Design the upright of a rover's folding camera mast. Heights are from its hinge axis. The hinge has two flanged bushes, 14 mm outside and 12 mm inside, whose flanges bear on side faces 20 mm apart. The head slides over the top as a socket with a 20.2 mm square bore, 40 mm deep, ending at 488.5, with a cross bolt of M6 at 462. A gas spring's bracket is held by M6 bolts at 398 and 418, square to the hinge axis. A 2 mm aerial lead runs down inside and comes out near the foot, on the side away from the rover, in a grommet for a 6 mm hole. Camera and head weigh about 1.4 kg at 500, with three times that in knocks from the side. One a year.

The socket and the hinge both ask for 20 mm square, and the lead wants a hollow mast, so this is 20 x 20 tube in 6061-T6, 502 mm long, sawn and drilled in a jig. The tube runs 13.5 mm below the hinge axis, which leaves 6.5 mm under the bush seats.

The hinge is the weakest section, as two 14 mm seats are reamed out of its side walls. A side knock gives 1.4 × 29 × 0.5 = 20 N m there. With 3 mm walls about 400 mm³ of section modulus is left, so the stress is about 50 MPa. The 3 mm wall is chosen for the bushes: it gives each a seat 3 mm wide, half as much again as a 2 mm wall would.

Cross holes of 6.6 mm at 398, 418 and 462 take the M6 bolts. The lead's 6 mm hole is at 38 in the outer wall, close to the hinge, so the lead moves little when the mast folds.

The model, in FreeCAD:

```python
"""Mast tube, drawn lying down: heights run along x from the hinge axis, which is the z axis; the rover is on the +z side."""

import FreeCAD as App
import Part
from FreeCAD import Vector

CLEAR = {3: 3.4, 4: 4.5, 5: 5.5, 6: 6.6, 8: 9}
HINGE_BUSH = (12, 14, 7, 20, 1)
MAST = 20
MAST_L = 502
MAST_HEEL = 13.5
MAST_WALL = 3  # its walls seat the hinge bushes
TAB_BOLTS = (398, 418)
STRAP_Z, COAX_HOLE, COAX_Z = 462, 6, 38
X, Y, Z = Vector(1, 0, 0), Vector(0, 1, 0), Vector(0, 0, 1)


def through(stations, axis, d, size):
    """Holes through both walls."""
    return [Part.makeCylinder(d / 2, size + d, X * s + axis * (size / 2), -axis) for s in stations]


def one_wall(stations, face, d, size):
    return [Part.makeCylinder(d / 2, MAST_WALL + d, X * s + face * (size / 2), -face) for s in stations]


holes = (through([0], Z, HINGE_BUSH[1], MAST) + through(TAB_BOLTS + (STRAP_Z,), Y, CLEAR[6], MAST)
         + one_wall([COAX_Z], -Z, COAX_HOLE, MAST))

inside = MAST - 2 * MAST_WALL
tube = Part.makeBox(MAST_L, MAST, MAST, Vector(-MAST_HEEL, -MAST / 2, -MAST / 2))
tube = tube.cut(Part.makeBox(MAST_L, inside, inside, Vector(-MAST_HEEL, -inside / 2, -inside / 2)))
tube = tube.cut(holes).removeSplitter()

result = tube
Part.show(result)
```
